On a mower's hinged flap, one electric rod and four gas struts each end on a pin held between two plates. This piece is one of those plates. Datum: the pin's axis.

- Pin 8 mm, 52 mm above the flap's flat top.
- The rod's eye needs an 18 mm gap, a strut's 11 mm. In either case the pin's length leaves 12.7 mm for both plates together.
- The flap's front edge is 22 mm ahead of the pin. A stiffener begins 161 mm behind it.
- The rod pulls and pushes with 2,000 N, nearly parallel to the flap, shared by its two plates. A strut gives 100 N.
- One shape should serve all five places.
- Outdoors, with vibration and thrown debris.
- 3,000 a year.

The rod sets the load: 1,000 N a plate, 52 mm above the flap, or 52 N m at the foot. The foot is therefore 109 mm long, which turns the moment into a couple of about 480 N in the welds. Most of it, 92 mm, lies behind the pin, since the front edge of the flap leaves only 22 mm.

Two plates of 6 mm fit within the 12.7 mm that the pin allows; the next stock size, 8 mm, would not. The hole is 8.3 mm. About 8.7 mm of metal surrounds it, so tearing out takes 1,000 / (2 × 8.7 × 6) = 10 MPa.

The outline is a triangle with a 12 mm round at the top and a 5 mm heel, so the rear weld doesn't end on a sharp point. It is S235, laser-cut flat and welded on. It has no left or right hand, so one blank serves every place.

The part in CadQuery (millimetres):

```python
"""Flap lug. The origin is on the flap's hinge axis, 10 above the flap's top; the pin's axis is at y = -300, z = 42. The front is -y."""

import cadquery as cq

LUG_T = 6
FLAP_RISE = 10
PIN_D = 8
FLAP_PIN = (-300, 42)


def make_flap_lug():
    y, z = FLAP_PIN
    return (
        cq.Workplane("YZ")
        .polyline([(y - 17, -FLAP_RISE), (y + 92, -FLAP_RISE), (y + 92, 5 - FLAP_RISE), (y - 11, z + 23)])
        .close()
        .extrude(LUG_T)
        .edges("|X")
        .edges(">Z")
        .fillet(12)
        .faces(">X")
        .workplane(origin=(0, y, z))
        .hole(PIN_D + 0.3)
    )


result = make_flap_lug()
```
